This shaft carries the rotor of a hollow electric joint drive in a walking robot. Datum: z = 0 is the inward face of the front bearing, +z points to the output.

- Two 6704 bearings (20 × 27 × 4, inner ring 23.5 outside) occupy z = 0 to 4 and −16.2 to −20.2.
- A magnet ring, 59 bore and 14.2 long, is glued on between z = −15.2 and −1.
- The reducer's input, 19.98 bore, is pressed on from the front against the bearing's inner ring. A seal for a 20 shaft runs at z = 16.5 to 20.5, where a wall ends the room.
- The brake hub, 19.98 bore, is pressed on behind the rear bearing and reaches z = −32.8.
- A 17 mm cable tube passes through the middle and turns at another speed. On its rear end sits a 19 mm hub, which comes forward to z = −32.
- Torque is 4.7 N m from the motor and 5 N m from the brake, at up to 2,880 rpm.
- 300 a year.

Bearings, seal and two press fits all want a hard, true 20 mm surface, while a 17 mm tube must pass inside. That leaves a thin steel sleeve. I turn it from 42CrMo4 bar and grind both journals to 20.005 mm, so the bearings sit tight.

The bore is 17.8, which gives the tube 0.4 mm all round and leaves a 1.1 mm wall. At 5 N m the wall sees 5,000 × 10 / 5,850 = 8.5 MPa. The press fits load it far more: they squeeze it by up to 20.005 − 19.98 = 0.025 mm, which makes about 210,000 × 0.025 / 20 = 260 MPa. Tempered 42CrMo4 bar of this size yields at 650 or more, so thinness is no problem for strength.

Two shoulders, 22 in diameter and 1 mm long, stop the bearings. They touch only the inner rings, which are 23.5 outside.

Between them a 58.92 mm disc, 14.2 thick, carries the magnets with 0.04 mm a side for glue. Eight 12 mm holes on a 40 mm circle lighten it and leave at least 3 mm of metal around each. The shaft ends at z = 20, half a millimetre short of the wall, and at z = −31.2, 0.8 mm short of the cable tube's hub.

The model, in CadQuery:

```python
"""Rotor shaft 120. Hollow; the bearings are pressed against its shoulders, the reducer's input and the brake's hub against them, and the magnets are bonded.
Here z = 0 is the drive's output face, 32.5 ahead of the front bearing's inward face; +z points to the output."""

import math
import cadquery as cq

EDGE = 0.3
SLIP = 0.04
JOURNAL_FIT = 0.005

HEAD_SUNK = 0.3  # a screw head under its face
WEB = 2.5
LIP = 1
SPIGOT = 1.5
SENSOR_ROOM = 3.3
WAVE_SPRING = 1
AIR_GAP = 0.5
MAGNET = 3

# bearings
shaft, width, shaft_bore = 20, 4, 17.8

# brake
brake = 8
room = 19  # from the cap's end to the board's inner face

# drive
length = 88
gear = 30  # length of the reducer
plate = 12  # thickness of the link on the output
out_screw_length = 16
stator_bore = 66
hole, circle, pitch = 12, 40, 45

stock = 0

board_z = room - length
shield_z = board_z + SENSOR_ROOM + brake
out_grip = plate / 2 - HEAD_SUNK
out_depth = math.ceil(out_screw_length - out_grip + 0.5)
floor_z = -out_depth - LIP

# ends of the shaft's rear and front journal
tail = board_z + SENSOR_ROOM + 2
rear = shield_z + LIP + WAVE_SPRING + 2 * SPIGOT + width
front = -gear - WEB
tip = floor_z - AIR_GAP

c = EDGE
journal = (shaft + JOURNAL_FIT + stock) / 2
shoulder = shaft / 2 + 1
hub = stator_bore / 2 - AIR_GAP - MAGNET - SLIP
bore = shaft_bore / 2

result = (
    cq.Workplane("XZ")
    .polyline([
        (bore, tail), (journal - c, tail), (journal, tail + c), (journal, rear),
        (shoulder, rear), (shoulder, rear + 1), (hub, rear + 1),
        (hub, front - 1 - c), (hub - c, front - 1), (shoulder, front - 1), (shoulder, front),
        (journal, front), (journal, tip - c), (journal - c, tip), (bore, tip),
    ])
    .close()
    .revolve(360, (0, 0, 0), (0, 1, 0))
)

holes = (
    cq.Workplane("XY", origin=(0, 0, rear))
    .polarArray(circle / 2, 0, 360, 360 // pitch)
    .circle(hole / 2)
    .extrude(front - rear)
)
result = result.cut(holes)
```
